We need the front upper shell of a shop robot's base, 2,000 a year, in public view and wiped daily. Heights are from the floor, lengths forward from the axle. It stands on a lower shell whose top edge, at 152 mm, is 434 mm wide and reaches 242 mm forward. A 3 mm deck lies on it at 247 mm, with 2.9 mm tapping screws 186 mm to each side at 100 mm, and 110 mm to each side at 200 mm. A laser scanner needs 152 to 168 mm open all round the front, back to 146 mm. A camera 80 mm wide looks out at height 229 mm from behind a pane of 88 x 27 x 2 mm. It sees 120 degrees, through lenses up to 25 mm to each side, 212 mm forward. Rail feet bound the shell behind, from 2 mm behind the axle at the bottom to 64 mm ahead at height 238 mm. It must slide off forward.

The scanner's slot decides the structure. It cuts the front wall free of the lower shell, so the hood stands only on its sides behind the slot, and the front hangs from the top. The slot's end leans and its upper corner is rounded. Set out from 146 mm itself, it would be open there only up to 161.5 mm, and up to the full 168 mm only from 153 mm forward. So I set that end 8 mm further back, and the full 168 mm is open from 145 mm forward. I give the top a flange about 39 mm wide for the deck and put four ribs in the corner between flange and front wall.

The hood is injection moulded in ABS with 3 mm walls, 2 degrees of draft and an 8 mm radius round the top edge. It is 431 mm wide and reaches 236 mm forward, just inside the lower shell's edge. Its rear edge follows the rail feet with a 0.6 mm gap, and nothing hooks behind them, so it pulls straight off.

The camera looks through an 80 x 20 mm opening in a recess whose face leans back 10 degrees; the pane is glued behind it. A slide in the mould forms that opening. The outer lenses set the recess's width: at the camera's height, sides 49 mm from the middle would cut their view at 50 degrees to the side, where they need 60. The front wall's face lies 19 mm ahead of the lenses there, so the view reaches 25 + 19 x tan 60 = 58 mm out. The sides stand 65 mm out at that height, and at least 62 mm from top to bottom. The opening's ends flare from 80 mm at the pane to 90 mm at the face, because straight ends would graze the same view. I ask the deck's designer to widen the notch in its front edge from 104 to 136 mm, so that it doesn't overhang the recess. Four bosses with 2.3 mm holes take the deck's screws.

CAD program (build123d, mm):

```python
"""Front hood. The origin is on the floor under the axle; z is up and the front is -y."""

import math
from functools import cache
from itertools import pairwise
from build123d import *

SIDES = (1, -1)  # left, right
WALL, DRAFT, GAP = 3, 1, 0.3  # wall, draft of the bosses and the camera's opening, and half the gap to the rail feet
SHUT_OFF = 3  # lean of a face where the mould halves meet
BOSS_D = 6.4
PILOT_D = 2.3
BOW_R, CORNER_R = 900, 85
SKIRT_Z1 = 152
GUSSET = (2, 30, 50)
HOOD_GUSSET_X = {-1: (85, 135), 1: (30, 85, 135)}
HOOD_Z, HOOD_FLANGE = 247, 42
FRONT_HOOD = (215.5, 236, 2, 8)
SLOT_Z, SLOT_END_Y = 168, -138  # the end leans and has a round corner, so it stands 8 behind the -146 that the scanner needs
SCOOP_LINE, SCOOP_HALF = [(-246, 204), (-224, 211), (-216, 256)], (62, 68)  # half width at foot and top, clear of the outer lenses' view
WINDOW, WINDOW_FLARE = (80, 20), 10  # size at the pane, and how much longer it is at the recess's face
WINDOW_Z = 229
DECK_SCREWS = {-1: [(186, -100), (110, -200)], 1: [(190, 90), (110, 208)]}
LEAN, RAIL_Y = 11.5, -64
RAIL_V = 47
FOOT_NOSE_Z, FOOT_TIP_Y = 238, 2


def tan(degrees):
    return math.tan(math.radians(degrees))


def outline(*corners):
    """A face through the corners (x, y) or (x, y, radius)."""
    with BuildSketch() as face:
        Polygon(*[c[:2] for c in corners], align=None)
        for x, y, *radius in corners:
            if radius:
                fillet(face.vertices().sort_by_distance((x, y, 0))[0], radius[0])
    return face.sketch


def symmetric(*corners):
    """A face through the corners on the +x side and their mirror images."""
    return outline(*corners, *[(-x, *rest) for x, *rest in reversed(corners) if x])


def rounded_box(w, h, r, at=(0, 0)):
    with BuildSketch() as face:
        with Locations(at):
            RectangleRounded(w, h, r)
    return face.sketch


def beside(points, gap, radius):
    """The corners of a line with bends of that radius, moved gap to its left."""
    ways = [(Vector(b) - Vector(a)).normalized() for a, b in pairwise(points)]
    corners = []
    for point, before, after in zip(points, [ways[0], *ways], [*ways, ways[-1]]):
        p = Vector(point) + Vector(-before.Y - after.Y, before.X + after.X) * gap / (1 + before.dot(after))
        turn = before.cross(after).Z
        corners.append((p.X, p.Y, radius - gap * math.copysign(1, turn)) if abs(turn) > 1e-6 else (p.X, p.Y))
    return corners


def both_sides(points):
    return [(s * x, y) for s in SIDES for x, y in points]


def rail_edge_y(v, z):
    """y, at the height z, of a line along the leaning rail that lies v behind its middle."""
    return RAIL_Y + v / math.cos(math.radians(LEAN)) + z * tan(LEAN)


def post(d, z0, z1, draft=DRAFT):
    """A round boss that is d across at z1 and grows toward z0."""
    foot = d / 2 + abs(z1 - z0) * tan(draft)
    return Solid.make_cone(foot, d / 2, abs(z1 - z0), Plane((0, 0, z0), z_dir=(0, 0, z1 - z0)))


def plan(half_w, half_l, inset=0):
    """The base from above: straight sides, bowed ends and round corners."""
    with BuildSketch() as face:
        Rectangle(2 * (half_w - inset), 3 * half_l)
        for end in SIDES:
            with Locations((0, end * (half_l - BOW_R))):
                Circle(BOW_R - inset, mode=Mode.INTERSECT)
        fillet(face.vertices(), CORNER_R - inset)
    return face.sketch


@cache
def base_body(half_w, half_l, draft, edge, z0, z1, inset):
    with BuildPart() as body:
        extrude(Plane.XY.offset(z0) * plan(half_w, half_l, inset), z1 - inset - z0, taper=draft)
        fillet(body.edges().group_by(Axis.Z)[-1], max(edge - inset, 1))
    return body.part


def hood_body(sizes, inset=0):
    return base_body(*sizes, SKIRT_Z1, HOOD_Z, inset)


def across(face):
    """A side view drawn out through the whole width."""
    with BuildPart() as body:
        extrude(Plane.YZ * face, 300, both=True)
    return body.part


def gussets(body, half_l, end, places, top):
    """Ribs in the corner between the end wall and the top of a base shell; they end in that body."""
    thick, reach, drop = GUSSET
    with BuildPart() as rib:
        extrude(rounded_box(thick, 4 * reach, 0.6), -drop, taper=0.6)
        add(across(outline((reach / 2, 0), (reach / 2, -1.5 * drop), (-reach, 0))), mode=Mode.INTERSECT)
    walls = [(s * x, end * (half_l - WALL - x * x / (2 * BOW_R))) for s in SIDES for x in places[end]]
    return [Location((x, y, top - 2), (0, 0, 90 - end * 90)) * rib.part & body for x, y in walls]


def scoop(grow=0):
    """The recess round the depth camera's window."""
    (y0, z0), _, (_, z1) = SCOOP_LINE
    with BuildPart() as recess:
        add(across(outline(*beside(SCOOP_LINE, -grow, 3), (y0, z1))))
        face = symmetric((SCOOP_HALF[0] + grow, z0 - 2 * WALL), (SCOOP_HALF[1] + grow, z1))
        extrude(Plane.XZ * face, 300, mode=Mode.INTERSECT)
    return recess.part


def camera_window():
    """Its ends flare from the pane to the recess's leaning face; its slide draws straight forward."""
    (y0, z0), (y1, z1) = SCOOP_LINE[1:]
    face_y, sections = y0 + (y1 - y0) * (WINDOW_Z - z0) / (z1 - z0), []
    for k in (-1, 2):  # counted in walls: 0 is at the pane, 1 at the face
        leaning = Plane((0, face_y + (1 - k) * WALL, WINDOW_Z), x_dir=(1, 0, 0), z_dir=(0, z0 - z1, y1 - y0))
        sections.append(leaning * rounded_box(WINDOW[0] + k * WINDOW_FLARE, WINDOW[1] + 2 * k * WALL * tan(DRAFT), 8))
    with BuildPart() as window:
        loft(sections)
    return window.part


def lidar_slot():
    return across(outline((-400, SKIRT_Z1 - 10), (SLOT_END_Y + 6, SKIRT_Z1 - 10), (SLOT_END_Y - 2, SLOT_Z, 7), (-400, SLOT_Z)))


FOOT_NOSE = (rail_edge_y(-RAIL_V, FOOT_NOSE_Z), FOOT_NOSE_Z)


def behind_foot():
    """What the front hood leaves to the white feet of the rails."""
    (y, z), gap = FOOT_NOSE, 2 * GAP
    return across(outline((FOOT_TIP_Y - gap, SKIRT_Z1), (400, SKIRT_Z1), (400, z + 40), (y - gap - 40 * tan(SHUT_OFF), z + 40), (y - gap, z)))


def hood(sizes, end):
    with BuildPart() as shell:
        add(hood_body(sizes))
        add(hood_body(sizes, WALL), mode=Mode.SUBTRACT)
        add(gussets(hood_body(sizes, 1), sizes[1], end, HOOD_GUSSET_X, HOOD_Z))
        extrude(Plane.XY.offset(HOOD_Z) * plan(*sizes[:2], HOOD_FLANGE), -WALL - 1, mode=Mode.SUBTRACT)
        with Locations(*both_sides(DECK_SCREWS[end])):
            add(post(BOSS_D, HOOD_Z - 1, HOOD_Z - 10))
            with Locations((0, 0, HOOD_Z)):
                Hole(PILOT_D / 2, 8)
    return shell.part


with BuildPart() as shell:
    add(hood(FRONT_HOOD, -1))
    add(scoop(WALL) & hood_body(FRONT_HOOD, WALL / 2))
    add(scoop(), mode=Mode.SUBTRACT)
    add(camera_window(), mode=Mode.SUBTRACT)
    add(lidar_slot(), mode=Mode.SUBTRACT)
    add(behind_foot(), mode=Mode.SUBTRACT)

result = shell.part
```
